- Reports a wafer cassette on a loader stage: the cassette's crossbar presses this lever, which then blocks a light beam. Pressing it may take 2 N at most.
- All distances count from the pivot, a Ø3 mm pin that turns in the cassette plate:
  - crossbar: middle 13 mm behind; it stands on a floor 6.45 mm above, over an opening 10 x 4 mm
  - beam: 10 mm below, in a fork slot 3 mm wide, 51 to 58 mm behind
  - channel: 4 mm wide, 22 mm ahead to 59 mm behind, roof 3.95 mm above
  - tray: 1.55 mm below, slotted from 5 mm ahead rearward
  - spring: 13 mm ahead, 3.9 mm bore, 0.32 N/mm, pushes down, 2.5 mm compressed at rest
- The lever must return by itself and must not jam under the bar.
- Wiped with isopropanol and water.
- 150 a year.

Everything the lever does happens in one upright plane inside a 4 mm channel, so a flat profile is enough. It is laser cut from 1.5 mm stainless 304, which needs no coating against the wiping fluids and leaves 0.75 mm on each side in the sensor's fork. The pin's seat is then drilled and reamed in a jig, 2.98 mm for a press fit.

- **Toe:** it stands 1.4 mm above the floor, with a round end that slides on the bar. Spring and toe have equal arms, so the bar needs 0.32 N/mm x (2.5 + 1.4) mm = 1.2 N.
- **Flag:** its middle is 52.5 mm from the pivot and moves 52.5 mm x sin 6° = 5.5 mm. It starts 2.5 mm short of the beam and ends about 3 mm past it.
- **Tail:** its flat lower edge rests on the tray and sets the released position. Pressed flush, the lever has turned about 6°; the tail meets the channel's roof only at 8°, so the bar can't jam it.
- **Nib:** a half-round of R1.2 mm on the tail keeps the spring in place.

The model, in CadQuery:

```python
"""Cassette lever. Lies flat, with its origin on the pivot's axis; x points rearward and y, the product's z, points down. The crossbar presses the toe, and the flag sinks into the cassette sensor."""

import math
import cadquery as cq

SEAM_Z = 14
NEST_Z = 6
BAR_X = 6
LEVER_X = -7
LEVER_T = 1.5
LEVER_SWING = 8
LEVER_TAIL, LEVER_HUB, LEVER_KNEE, LEVER_FLAG, LEVER_TIP = 20, 3.5, 35, 48, 57
LEVER_BACK, LEVER_FLAG_H, TOE_W, TOE_PROUD, NIB_R = 4, 7.5, 5, 1.4, 1.2
LEVER_GROOVE_Z = 8.5
LEVER_PIN_PLAY = 0.1
SPRING_ARM = 13
DOWEL_D = 3
SEAT_GRIP = 0.02  # the seat of the pressed pin is so much under size
DOWEL_SEAT_D = DOWEL_D - SEAT_GRIP
LEVER_Z = SEAM_Z - (DOWEL_D + LEVER_PIN_PLAY) / 2
TAIL_DROP = (LEVER_Z - LEVER_GROOVE_Z - LEVER_TAIL * math.sin(math.radians(LEVER_SWING))) / math.cos(math.radians(LEVER_SWING))

toe_x, toe_y, tail_top = BAR_X - LEVER_X, NEST_Z - TOE_PROUD - LEVER_Z, SEAM_Z - LEVER_Z

lever = (
    cq.Workplane("XY")
    .polyline([
        (-LEVER_TAIL, tail_top), (-LEVER_TAIL, -TAIL_DROP), (-2 * LEVER_HUB, -TAIL_DROP), (-LEVER_HUB / 2, -LEVER_HUB),
        (LEVER_KNEE, -LEVER_HUB), (LEVER_TIP, -LEVER_HUB / 2), (LEVER_TIP, LEVER_FLAG_H), (LEVER_FLAG, LEVER_FLAG_H),
        (LEVER_KNEE, LEVER_BACK), (-LEVER_HUB / 2, LEVER_BACK), (-LEVER_HUB, tail_top),
    ])
    .close()
    .extrude(LEVER_T)
)
toe = cq.Workplane("XY").center(toe_x, toe_y / 2).slot2D(-toe_y, TOE_W, 90).extrude(LEVER_T)
nib = cq.Workplane("XY").center(-SPRING_ARM, -TAIL_DROP).circle(NIB_R).extrude(LEVER_T)  # nib inside the spring
dowel_seat = cq.Workplane("XY").circle(DOWEL_SEAT_D / 2).extrude(LEVER_T)

result = lever.union(toe).union(nib).cut(dowel_seat)
```
